A lead screw raises each landing leg of a drone. This part holds its bearings between two side plates.

Datum: the screw's axis and the housing's motor-side face; depths count from that face.
- Two bearings, 6 × 15 × 5 mm, side by side from 10 to 20 mm deep. A motor mount enters the same bore and presses on their outer rings.
- A nut 10 mm across flats turns with the screw from 20.5 mm on.
- Motor mount: M3 screws 5 mm up and 10 mm to one side, and 5 mm down and 10 mm to the other.
- Side plates, 2.5 mm thick, inner faces 29.4 mm apart: M3 holes 13 mm above the axis and 3 × 6 mm dowels level with it, both at depths of 5 and 17 mm. Each plate takes the dowel at 17 mm in a reamed hole and the one at 5 mm in a slot along the axis.
- A set screw at 4 mm depth is reached from below.
- Axial load 83 N. Room: 30 mm above the axis, 11 mm below.
- 120 a year.

The bearings must sit true to the side plates, so I mill the housing from one block of 6061, 29.4 mm wide, and cut the whole 15 mm bore from the motor side.

The bore is 20 mm deep and ends at a 2 mm lip with a 12.5 mm hole. The lip holds the outer rings, and the rotating nut, 11.5 mm over its corners, still turns inside the hole. The block is 22 mm long, and reaches 17 mm above the axis for the side screws and 9.5 mm below.

Each side has two M3 holes, tapped 7 mm deep. Two 3 mm dowel holes, 3.5 mm deep, let the dowels stand out by the plate's thickness. Being level with the axis, the dowels at 17 mm take the screw's thrust without tilting the housing; those at 5 mm, in their slots, only keep it level. The dowel holes stop 3.7 mm short of the bore.

A 3.4 mm hole from below lets a key, and the M3 set screw itself, reach the coupling after everything is assembled.

CAD program (CadQuery, mm):

```python
"""Screw housing. Its bore is z, the motor's face z = 0, and x points up."""

import cadquery as cq

LEAD_IN = 0.3
STRUT_D = 22
SIDE_T, SIDE_PLAY, THRUST_T = 2.5, 0.2, 1
SIDE_Y = STRUT_D / 2 + SIDE_T  # outer face of the leg's own plates, which swing between the side plates
CHEEK_Y = SIDE_Y + THRUST_T + SIDE_PLAY  # inner face of a side plate
HOUSING_X, HOUSING_L, HOUSING_LIP, HOUSING_UP, HOUSING_DOWN, HOUSING_HOLE = -70.5, 22, 2, 17, 9.5, 12.5
HOUSING_SCREWS, HOUSING_SCREW_Z, SIDE_TAP, DOWEL = (5, 17), 13, 7, (3, 6)
SCREW_BEARING = (6, 15, 5)  # 696
MOUNT_NIP = 0.1
LUG_L = HOUSING_L - HOUSING_LIP - 2 * SCREW_BEARING[2] + MOUNT_NIP
MOUNT_SCREWS = [(5, 10), (-5, -10)]  # up, sideways
SCREW_HEAD_L = 9
SCREW_STEP = (8, 0.5)
SET_SCREW_AT = 3.5
SCREW_X = HOUSING_X - MOUNT_NIP + LUG_L  # shoulder of the lead screw
KEY_HOLE_D = 3.4
KEY_HOLE_AT = SCREW_X - HOUSING_X - SCREW_STEP[1] - SCREW_HEAD_L + SET_SCREW_AT  # from the housing's face

housing = (
    cq.Workplane("XY")
    .center((HOUSING_UP - HOUSING_DOWN) / 2, 0)
    .rect(HOUSING_UP + HOUSING_DOWN, 2 * CHEEK_Y)
    .extrude(-HOUSING_L)
    .edges("|Z")
    .fillet(1)
    .faces(">Z")
    .workplane(origin=(0, 0, 0))
    .cboreHole(HOUSING_HOLE, SCREW_BEARING[1], HOUSING_L - HOUSING_LIP)
    .faces(">Z")
    .edges(cq.selectors.RadiusNthSelector(-1))
    .chamfer(LEAD_IN)
    .faces(">Z")
    .workplane(origin=(0, 0, 0))
    .pushPoints(MOUNT_SCREWS)
    .hole(3, SIDE_TAP)
)

# the set screw goes in from below, last of all
key_hole = (
    cq.Workplane("YZ", origin=(-HOUSING_DOWN, 0, -KEY_HOLE_AT))
    .circle(KEY_HOLE_D / 2)
    .extrude(HOUSING_DOWN)
)
housing = housing.cut(key_hole)

for up, d, depth in ((HOUSING_SCREW_Z, 3, SIDE_TAP), (0, DOWEL[0], DOWEL[1] - SIDE_T)):  # screws, and dowels level with the screw's axis
    holes = (
        cq.Workplane("XZ", origin=(0, -CHEEK_Y, 0))
        .pushPoints([(up, -z) for z in HOUSING_SCREWS])
        .circle(d / 2)
        .extrude(-depth)
    )
    housing = housing.cut(holes).cut(holes.mirror("XZ"))

result = housing
```
